Above the pneumatic valves on each side of a mine vehicle a small enclosure keeps dust and drips off a circuit board; four are needed a year. The board is 110 × 80 × 1.6 mm, with holes on a rectangle of 100 × 70 about the enclosure's centre, and its plugs and looms need 30 mm above it. The back lies on an upright steel sheet with M5 threads 65 mm to each side of the centre, which are reached from the open front. Three leads come in from below through M12 glands, 40 mm apart and centred, and must enter above the board. A flat lid with a foam gasket closes the front. It hangs under steel covers and carries only its own contents.

Posts, thick corners and gland holes in one piece would need a mould, which four a year can't pay for. Printed in PA12 powder they cost no tooling.

The box is 156 × 104 × 50 mm with 3 mm walls. The length puts the two M5 holes beside the board and not under it, so the board can stay in when the box is unscrewed. Four 8 mm posts lift the board to 10 mm, which leaves 38 mm above it for plugs and looms.

The gland holes are 12.5 mm and lie 32 mm above the back, so their nuts clear the board. Posts of 11 mm fill the corners up to the rim and take the lid's screws outside the foam's inner edge.

Board and lid posts have 2.3 mm holes for thread-forming screws. The board's holes stop 1.5 mm short of the back, to keep it closed.

The part in OpenSCAD (millimetres):

```openscad
// Valve box, drawn lying on its back: z = 0 lies on the steel sheet, and -y points down when it hangs there.

$fn = 96;

CLEAR_5 = 5.5;
CLEAR_GLAND = 12.5;
BOARD_HOLES = [100, 70];
VALVE_BOX = [156, 104, 50];
VALVE_BOX_WALL = 3;

VALVE_BOX_SCREWS = [-65, 65];
VALVE_LID_SCREWS = [VALVE_BOX[0] - 12, VALVE_BOX[1] - 12];
VALVE_BOX_WAYS = [-40, 0, 40];
VALVE_BOARD_Z = VALVE_BOX_WALL + 7;

length = VALVE_BOX[0];
width = VALVE_BOX[1];
depth = VALVE_BOX[2];

module grid(size) {
    for (i = [-1, 1], j = [-1, 1])
        translate([i * size[0] / 2, j * size[1] / 2, 0])
            children();
}

module rounded_rectangle(x, y, r) {
    offset(r = r)
        square([x - 2 * r, y - 2 * r], center = true);
}

module round_bar(d, length) {
    cylinder(d = d, h = length);
}

// Holes through a wall.
module pierce(d, reach = 9) {
    cylinder(d = d, h = 2 * reach, center = true);
}

difference() {
    union() {
        difference() {
            linear_extrude(depth)
                rounded_rectangle(length, width, 6);
            translate([0, 0, VALVE_BOX_WALL])
                linear_extrude(depth)
                    rounded_rectangle(length - 2 * VALVE_BOX_WALL, width - 2 * VALVE_BOX_WALL, 3);
        }
        grid(VALVE_LID_SCREWS) round_bar(11, depth);
        grid(BOARD_HOLES) round_bar(8, VALVE_BOARD_Z);
    }
    translate([0, 0, depth])
        grid(VALVE_LID_SCREWS) pierce(2.3, reach = 10);
    translate([0, 0, VALVE_BOARD_Z])
        grid(BOARD_HOLES) pierce(2.3, reach = 8.5);
    for (x = VALVE_BOX_SCREWS)
        translate([x, 0, 0])
            pierce(CLEAR_5);
    for (x = VALVE_BOX_WAYS)
        translate([x, -width / 2, 32])
            rotate([90, 0, 0])
                pierce(CLEAR_GLAND, reach = 4);
}
```
